This part carries the upright traction motor of a driverless forklift on the inner ring of its steering bearing and turns with it. With the ring's top face as zero, the ring has a 90 mm bore and twelve 9 mm holes on a 112 mm circle, the first at 15°; M8 × 80 screws pass down through this part and 51 mm of ring and other parts below into threads of the gearbox that need 12 mm of engagement; they alone hold gearbox and drive wheel to the ring. The motor's face lies at 41 mm, with an 80 mm pilot 4 mm long, a 190 mm flange 12 mm thick and four M8 × 25 screws on a 172 mm circle at 45°. A fixed plate with a 160 mm bore surrounds the part up to 16 mm, fixed screw heads on a 187 mm circle reach 24 mm, and a 32 mm shaft turns in the middle. Motor and brake weigh 22 kg and react up to 18 N·m; the drive wheel pushes with up to 3.5 kN at the floor, 331 mm below the ring's top face; 300 are needed a year.

Two concentric pilots and two parallel faces make this a lathe part. The motor's load is small: 18 N·m at an 86 mm radius is 52 N on each of four screws. The twelve long screws load the part more. The wheel's push tilts the gearbox with 3.5 kN × 0.331 m = 1.16 kN·m, which pulls the worst screw with 4 × 1160 / (12 × 0.112) = 3500 N. Tightened to 16 N·m, each clamps with 10 to 13.3 kN. The clamped parts are much stiffer than the screw, so at most a quarter of the wheel's pull, 0.9 kN, adds to that, and the head presses on 56 mm² with at most 14.2 kN, or 254 MPa; 6061-T6 yields at 276 MPa. Aluminium 6061-T6 is enough at that torque and cuts quickly from a sawn slug.

- A spigot 7 mm long centres it in the 90 mm bore, and a recess 5 mm deep takes the motor's pilot.
- The body is 136 mm across, 12 mm clear of the fixed plate all round.
- The flange starts at 26 mm, so it turns 2 mm above the fixed screw heads. Its 15 mm thickness gives the motor screws 13 mm of thread.
- The long screws seat at 17 mm: 17 + 51 + 12 = 80 mm. Their 15 mm counterbores put the heads below the motor's face.
- A 60 mm bore clears the shaft.

The bolt holes are made on the mill afterwards.

The model, in CadQuery:

```python
"""Motor adapter."""

import math
import cadquery as cq

CLEAR = {3: 3.4, 4: 4.5, 5: 5.5, 6: 6.6, 8: 9, 10: 11, 12: 13.5, 16: 17}
GEARBOX_TOP = 280
SLEW = (90, 210, 25)
SLEW_INNER_PCD = 112
SLEW_BOLTS = 12
SLEW_Z = GEARBOX_TOP + 26
SLEW_TOP = SLEW_Z + SLEW[2]
MOTOR_Z = 372
MOTOR_PILOT = 80
MOTOR_PCD = 172
MOTOR_FLANGE = 190
ADAPTER_SEAT_Z, ADAPTER_SINK = 348, 15


def chamfered(points):
    """A lathe profile of (r, z) points; a third number chamfers that corner."""
    out = []
    for i, p in enumerate(points):
        for q in (points[i - 1], points[(i + 1) % len(points)]) if len(p) > 2 else (None,):
            share = p[2] / math.dist(p[:2], q[:2]) if q else 0
            out.append((p[0] + (q[0] - p[0]) * share, p[1] + (q[1] - p[1]) * share) if q else tuple(p))
    return out


ADAPTER_L = MOTOR_Z - SLEW_TOP
ADAPTER_BLANK = [(30, -7, 1), (SLEW[0] / 2 - 0.02, -7, 1), (SLEW[0] / 2 - 0.02, 0), (68, 0, 0.5), (68, ADAPTER_L - 15), (MOTOR_FLANGE / 2, ADAPTER_L - 15, 1), (MOTOR_FLANGE / 2, ADAPTER_L, 1), (MOTOR_PILOT / 2, ADAPTER_L, 0.5), (MOTOR_PILOT / 2, ADAPTER_L - 5), (30, ADAPTER_L - 5)]

top = cq.Workplane("XY", origin=(0, 0, ADAPTER_L))

adapter = (
    cq.Workplane("XZ")
    .polyline(chamfered(ADAPTER_BLANK))
    .close()
    .revolve(360, (0, 0), (0, 1))
    .copyWorkplane(top)
    .polarArray(SLEW_INNER_PCD / 2, 180 / SLEW_BOLTS, 360, SLEW_BOLTS)
    .cboreHole(CLEAR[8], ADAPTER_SINK, MOTOR_Z - ADAPTER_SEAT_Z)
    .copyWorkplane(top)
    .polarArray(MOTOR_PCD / 2, 45, 360, 4)
    .hole(8)
)

result = adapter
```
